Please design the folding nail file of a pocket knife, 20,000 a year.

Datum: pivot axis, x toward the point, y toward the handle's spring when shut. The pivot pin is 1.96 mm and the layer is 1.15 mm thick. A blade lies against the upper side, a frame plate against the lower.

The spring's arm bears at y = 2.45 beside the pin when shut, and the file comes to rest on it at (9.5, 2.9). Turned 178 degrees to open, the file meets the same arm at y = -2.45, with the arm's end at x = 2.14 as its stop. Between the two, the arm may be lifted 0.45 mm.

Shut, the handle leaves room to x = 47, and its edge crosses the file's frame at y = -0.9 near x = 45; the point must stay inside. A fingernail reaches it from the lower side.

We want 25 mm of filing surface that cuts in any direction, a smooth tip for cleaning nails, and strength for 5 N flat on the point. It gets wet.

The spring fixes the tang: flats 2.45 mm from the pin and, with 0.45 mm of lift, a round of 2.9 mm between them. A shoulder at x = 2.2 meets the arm's end.

The material is 420 stainless, blanked, hardened to 53 HRC and ground to 1.1 mm. Two sets of V grooves, 0.28 mm deep and crossing at right angles, leave about 300 teeth on a panel of 28.9 x 4.25 mm, so it cuts whichever way it is stroked. The teeth are cut after tumbling, which would blunt them, and grinding the face after hardening sharpens their tops.

Only the upper face is cut. The core stays 0.8 mm thick except over the nail nick, so 5 N at the point, 36 mm from the panel's root, gives about 290 MPa. Over the nick only about 0.45 mm is left, but the point is 12.7 mm away there, and the other 4.7 mm of the width carry the load at about 125 MPa. The borders fall away at 12 degrees, which lets the teeth stand proud. The last 6 mm thins to 0.5 mm as a smooth cleaning tip, 45.7 mm from the pin. The nail nick is in the lower face, near the back.

CAD program (CadQuery, mm):

```python
"""Nail file."""

from math import atan2, copysign, cos, degrees, hypot, radians, sin, sqrt, tan
import cadquery as cq

STRIP = 1.2
TOOL_T = 1.1
BREAK_R = 0.3  # how far a bevel's cut starts outside the edge
HOLE = 2
CAM_R, FLAT, SHOULDER, ROOT = 2.9, 2.45, 2.2, 2.35  # the flat falls away to the shoulder's root, so that the spring bears on the heel
HEEL = sqrt(CAM_R**2 - FLAT**2)
KICK_X = 9.5
BLADE_W = 6.4
NICK_TILT = 20
FILE_L, FILE_W, FILE_BELLY_X, FILE_TIP_T = 45.7, 5.8, 34, 0.5
PANEL_X, TOOTH_PITCH, TEETH_ALONG, TEETH_ACROSS = 24.2, 0.85, 34, 5  # the grain is cross-cut into points instead of plated with grit
PANEL_L, PANEL_W, TOOTH_H, PANEL_RIM = TEETH_ALONG * TOOTH_PITCH, TEETH_ACROSS * TOOTH_PITCH, 0.28, 0.3
POINT_L, BORDER_T, BORDER_ANGLE = 6.1, 0.9, 12  # the smooth point and borders fall away, so that the teeth stand proud
FILE_BEVELS = [((FILE_L, -FILE_W), (FILE_L, FILE_W), FILE_TIP_T, degrees(atan2(TOOL_T - FILE_TIP_T, POINT_L))),
               ((FILE_L, FILE_W / 2), (KICK_X, FILE_W / 2), BORDER_T, BORDER_ANGLE), ((KICK_X, -FILE_W / 2), (FILE_L, -FILE_W / 2), BORDER_T, BORDER_ANGLE)]
FILE_NICK = (33, -2.35, 0.4), 40, -1


def tang(back):
    """From the shoulder in a spine that lies back from the pivot, round the cam, to the flat that faces the spring when shut."""
    return (
        cq.Workplane("XY")
        .moveTo(SHOULDER, -back)
        .lineTo(SHOULDER, -ROOT)
        .lineTo(-HEEL, -FLAT)
        .threePointArc((-CAM_R, 0), (-HEEL, FLAT))
        .lineTo(SHOULDER, FLAT)
    )


def nick_plane(at, face):
    return cq.Plane(origin=at, xDir=(1, 0, 0), normal=(0, -copysign(sin(radians(NICK_TILT)), at[1]), face * cos(radians(NICK_TILT))))


def nick(at, radius, face):
    groove = (
        cq.Workplane("YZ")
        .polyline([(0, 0), (STRIP, STRIP), (-STRIP, STRIP)])
        .close()
        .revolve(360, (0, radius, 0), (1, radius, 0))
    )
    return cq.Workplane(obj=groove.val().moved(nick_plane(at, face).location))


def bevel(start, end, z, angle):
    """What is ground away: the metal lies left of start-end and rises from z at angle, or falls if that is negative."""
    along = cq.Vector(*end, 0) - cq.Vector(*start, 0)
    slope, rise = tan(radians(angle)), copysign(STRIP, angle)
    return (
        cq.Workplane(cq.Plane(origin=(*start, z), xDir=(-along.y, along.x, 0), normal=along))
        .polyline([(-BREAK_R, -BREAK_R * slope), (rise / slope, rise), (-BREAK_R, rise)])
        .close()
        .extrude(along.Length)
    )


def file_outline():
    half = FILE_W / 2
    # the belly arcs leave the straight edges tangentially and meet at the tip
    chord_angle = atan2(half, FILE_L - FILE_BELLY_X)
    belly_r = hypot(half, FILE_L - FILE_BELLY_X) / (2 * sin(chord_angle))
    mid_x = FILE_BELLY_X + belly_r * sin(chord_angle)
    mid_y = half - belly_r * (1 - cos(chord_angle))
    return (
        tang(BLADE_W / 2)
        .lineTo(KICK_X / 2, FLAT)
        .lineTo(KICK_X, half)
        .lineTo(FILE_BELLY_X, half)
        .threePointArc((mid_x, mid_y), (FILE_L, 0))
        .threePointArc((mid_x, -mid_y), (FILE_BELLY_X, -half))
        .lineTo(KICK_X, -half)
        .close()
    )


def file_cut(slant):
    """One of the two sets of V grooves that cross on the panel and leave pointed teeth."""
    groove = (
        cq.Workplane("XZ", origin=(0, PANEL_L, 0))
        .polyline([(0, -TOOTH_H), (TOOTH_H, 0), (-TOOTH_H, 0)])
        .close()
        .extrude(2 * PANEL_L)
        .val()
    )
    return (
        cq.Workplane("XY")
        .rarray(TOOTH_PITCH * sin(radians(45)), 1, TEETH_ALONG + TEETH_ACROSS - 1, 1)
        .eachpoint(lambda loc: groove.moved(loc))
        .combine()
        .rotate((0, 0, 0), (0, 0, 1), slant)
        .intersect(cq.Workplane("XY").box(PANEL_L, PANEL_W, STRIP))
    )


panel = cq.Workplane("XY", origin=(0, 0, -PANEL_RIM)).rect(PANEL_L, PANEL_W).extrude(PANEL_RIM, taper=45)
rim = (
    cq.Workplane("XY", origin=(0, 0, -PANEL_RIM))
    .rect(PANEL_L, PANEL_W)
    .workplane(offset=PANEL_RIM)
    .rect(PANEL_L + 2 * PANEL_RIM, PANEL_W + 2 * PANEL_RIM)
    .loft(ruled=True)
    .cut(panel)
)

file = file_outline().extrude(TOOL_T).faces(">Z").workplane(origin=(0, 0, 0)).hole(HOLE)
for cut in FILE_BEVELS:
    file = file.cut(bevel(*cut))
file = file.cut(nick(*FILE_NICK))
for grooves in (rim, file_cut(45), file_cut(-45)):
    file = file.cut(grooves.translate((PANEL_X, 0, TOOL_T)))

result = file
```
